- Body of the air cylinder that releases a router spindle's tool, once a minute.
- Datum: rear face, shaft axis; x toward the slide, z up, angles from x.
- Two pistons, Ø89.5×13, screw onto one rod, Ø19.95 between them and Ø13.9 through the rear plate. Parked, they stand at y 0 to 13 and 34 to 47; both travel 10 mm forward.
- They must beat a 4.7 kN spring at 5 bar; supply is 6 bar.
- Rear plate, y 0: release air at x −50, return air at z 75; face O-ring 111×2.5.
- Bearing block, y 58, unpressurised. Both neighbours measure 168×172.
- M5 screws pass through on Ø150 at 25, 69, 133, 160, 200, 241, 291, 340°; Ø5 pins at x 75, z −75.
- Also through: water x −60.7, z ±44.1; air x −75; motor leads x 57.5, z 55.6; encoder cable x −36, z 72.
- The motor leads carry 520 V; the block is earthed through its joint faces with both neighbours.
- Rating plate glued on top.
- 300 a year.

Two Ø90 bores, less the rod, give 12,260 mm². At 5 bar that is 6.1 kN against the spring's 4.7 kN. One bore would give about half, which is too little.

The block is milled and bored from aluminium 6061-T6, then anodised with both end faces masked. These stay bare metal, because the block is earthed only through its clamped joints. Each bore opens to its own end, so each piston goes in from its side, with a 1 mm lead-in for its seal. The 10 mm web between them carries 0.6 × 6,050 = 3.6 kN from the front chamber. It also holds the rod's O-ring groove and stops the rear piston after 10 mm.

At the rear a recess, Ø116 and 2 mm deep, seats the face O-ring and leads air from the port at x −50 into the bore. A 4.2 mm drilling takes the same air past the web to the front piston. Return air reaches only the rear piston, which is enough to park the rod. Both cross drillings come from the top and are plugged under the rating plate.

CAD program (CadQuery, mm):

```python
"""Cylinder block."""

from math import cos, radians, sin
import cadquery as cq


def polar(r, *angles):
    return [(r * cos(radians(a)), r * sin(radians(a))) for a in angles]


WIDTH, HEIGHT, CORNER = 168, 172, 8
SIDE, TOP = WIDTH / 2, HEIGHT / 2
SECTION = [(SIDE, -TOP), (SIDE, TOP), (CORNER - SIDE, TOP), (-SIDE, TOP - CORNER), (-SIDE, CORNER - TOP), (CORNER - SIDE, -TOP)]
CYLINDER_L = 58
SERVICE_R = 75  # tie screws and passages lie on one circle
TIES = polar(SERVICE_R, 69, 133, 160, 200, 241) + polar(SERVICE_R, 291, 340, 25)
RETURN_PORT, WATER_OUT, SEAL_AIR, WATER_IN = polar(SERVICE_R, 90, 144, 180, 216)
PASSAGES, PASSAGE_D, PASSAGE_SEAT = [WATER_OUT, SEAL_AIR, WATER_IN], 6, (10, 1.2)
DOWELS = polar(SERVICE_R, 0, 270)  # a diamond pin and a round one
LEAD_ANGLE, LEAD_R, LEAD_D = 44, 80, 22  # way of the motor leads
LEAD_WAY = polar(LEAD_R, LEAD_ANGLE)
M23_AT = (-36, 72)
STROKE, ROD_GAP = 9, 1
LIFT = STROKE + ROD_GAP
BORE = 90
PISTON_L = 13
WEB = 10
MOUTH = (116, 2)
LEAD_IN = 1
WEB_Y = PISTON_L + LIFT
ROD_D = 20
GROOVE_Y, GROOVE_WIDTH, GROOVE_ROOT = WEB_Y + 3.5, 2.8, 23.3
TRANSFER, CROSS_D = (-20, 46), 4.2  # takes release air past the web to the front piston
CROSS_MOUTHS = [(RETURN_PORT[0], WEB_Y - 2.2), (TRANSFER[0], WEB_Y + WEB + 2.2)]


def rear_face(y=0):
    """A plane across the axis that is drawn on in x and z; it looks to the rear."""
    return cq.Workplane("XZ", origin=(0, y, 0))


def turn(outside):
    """A round body about the y axis, from its diameters along y."""
    points = [(0, outside[0][1])] + [(d / 2, y) for d, y in outside] + [(0, outside[-1][1])]
    return cq.Workplane("XY").polyline(points).close().revolve(360, (0, 0, 0), (0, 1, 0))


rear_bore = turn([(MOUTH[0], 0), MOUTH, (BORE + 2 * LEAD_IN, MOUTH[1]), (BORE, MOUTH[1] + LEAD_IN), (BORE, WEB_Y)])
front_bore = turn([(BORE, WEB_Y + WEB), (BORE, CYLINDER_L - LEAD_IN), (BORE + 2 * LEAD_IN, CYLINDER_L)])
web_groove = rear_face(GROOVE_Y).circle(GROOVE_ROOT / 2).extrude(-GROOVE_WIDTH)

piece = rear_face().polyline(SECTION).close().extrude(-CYLINDER_L).cut(rear_bore).cut(front_bore)

# holes from the rear: tie screws, passages, return air, encoder cable way, lead way, rod bore, dowels
piece = (
    piece.copyWorkplane(rear_face())
    .pushPoints(TIES).hole(5.5)
    .pushPoints(PASSAGES).cboreHole(PASSAGE_D, *PASSAGE_SEAT)
    .pushPoints([RETURN_PORT]).cboreHole(PASSAGE_D, *PASSAGE_SEAT, depth=WEB_Y + 1)
    .pushPoints([M23_AT]).hole(16)
    .pushPoints(LEAD_WAY).hole(LEAD_D)
    .pushPoints([(0, 0)]).hole(ROD_D)
    .pushPoints(DOWELS).hole(5, 6.5)
)

# transfer passage
piece = piece.copyWorkplane(rear_face(MOUTH[1])).pushPoints([TRANSFER]).hole(CROSS_D, WEB_Y + WEB + 3)

# front dowels
piece = (
    piece.copyWorkplane(cq.Workplane("ZX", origin=(0, CYLINDER_L, 0)))
    .pushPoints([(z, x) for x, z in DOWELS])
    .hole(5, 6.5)
)

# cross passages, M5 x 0.8 at the mouth, 6 deep
piece = (
    piece.copyWorkplane(cq.Workplane("XY", origin=(0, 0, TOP)))
    .pushPoints(CROSS_MOUTHS)
    .cboreHole(CROSS_D, 5, 6, depth=47.5)
)

result = piece.cut(web_groove)
```
